- 3,000 a year, for the top of a small classroom robot. It carries a sensor tray and keeps fingers off the wheels.
- Datum: deck centre, x along the axles, y along travel.
- Below: spacers with M3 threads at (0, ±40) and (±16, 0). Users tie leads down at (±16, ±40).
- Above: the tray, on M3 screws with loose nuts at (±36, ±40), with 5 mm free beneath it.
- Leads rise from 10 × 20 mm openings, long side along y, centred at (0, ±23) in the plate below.
- The tyres reach x = ±45 and y = ±45.5. Their tops are 4.5 mm under the deck.
- The robot must fit a pocket 110 mm square.
- Load: a hand presses the tray with 50 N, shared by its four screws.
- Wiped with alcohol; may fall from a desk. Mass matters.

A 90 × 90 mm square covers the tyres to within 0.5 mm and still fits the pocket with room to spare. It also leaves at least 3.25 mm of metal outside the tray holes.

I cut it by laser from 1 mm stainless 304, then tumble and passivate it. Acrylic would craze under alcohol. The tumbled edges and R3 corners suit handling by pupils.

The press puts 12.5 N on each tray hole. If the two end spacers carry it all, the midline bends under 25 N × 36 mm = 900 N mm. Windows and holes leave 33 mm of metal there, so the average stress is 900 / (33 / 6) = 164 MPa, under the yield of about 205 MPa.

The windows repeat the openings below, so leads can reach the tray. All screw holes are 3.5 mm, for M3 with some play. There is also a 10 mm centre hole. The corners overhang the spacers, and a full 50 N on one of them may bend it.

CAD program (CadQuery, mm):

```python
"""Deck."""

import cadquery as cq

SHEET = 1
DECK_WIDTH = 90
PLATE_LENGTH = 90
PLATE_CORNER = 3
CENTRE_HOLE = 10
WINDOW_WIDTH, WINDOW_LENGTH, WINDOW_CORNER = 10, 20, 3
WINDOW_Y = 23
M3_HOLE = 3.5
HOLE_X, HOLE_Y = 16, 40
OUTER_HOLE_X = 36
STANDOFF_PLACES = [(0, -HOLE_Y), (HOLE_X, 0), (0, HOLE_Y), (-HOLE_X, 0)]


def plate_outline(width):
    """The deck's outline, with windows for the leads, the centre hole, spacer holes and holes for tying leads down."""
    windows = (
        cq.Workplane("XY")
        .pushPoints([(0, -WINDOW_Y), (0, WINDOW_Y)])
        .rect(WINDOW_WIDTH, WINDOW_LENGTH)
        .extrude(SHEET)
        .edges("|Z")
        .fillet(WINDOW_CORNER)
    )
    return (
        cq.Workplane("XY")
        .rect(width, PLATE_LENGTH)
        .extrude(SHEET)
        .edges("|Z")
        .fillet(PLATE_CORNER)
        .cut(windows)
        .faces(">Z")
        .workplane(origin=(0, 0, SHEET))
        .tag("top")
        .hole(CENTRE_HOLE)
        .workplaneFromTagged("top")
        .pushPoints(STANDOFF_PLACES)
        .hole(M3_HOLE)
        .workplaneFromTagged("top")
        .rarray(2 * HOLE_X, 2 * HOLE_Y, 2, 2)
        .hole(M3_HOLE)
    )


deck = (
    plate_outline(DECK_WIDTH)
    .faces(">Z")
    .workplane(origin=(0, 0, SHEET))
    .rarray(2 * OUTER_HOLE_X, 2 * HOLE_Y, 2, 2)
    .hole(M3_HOLE)
)

result = deck
```
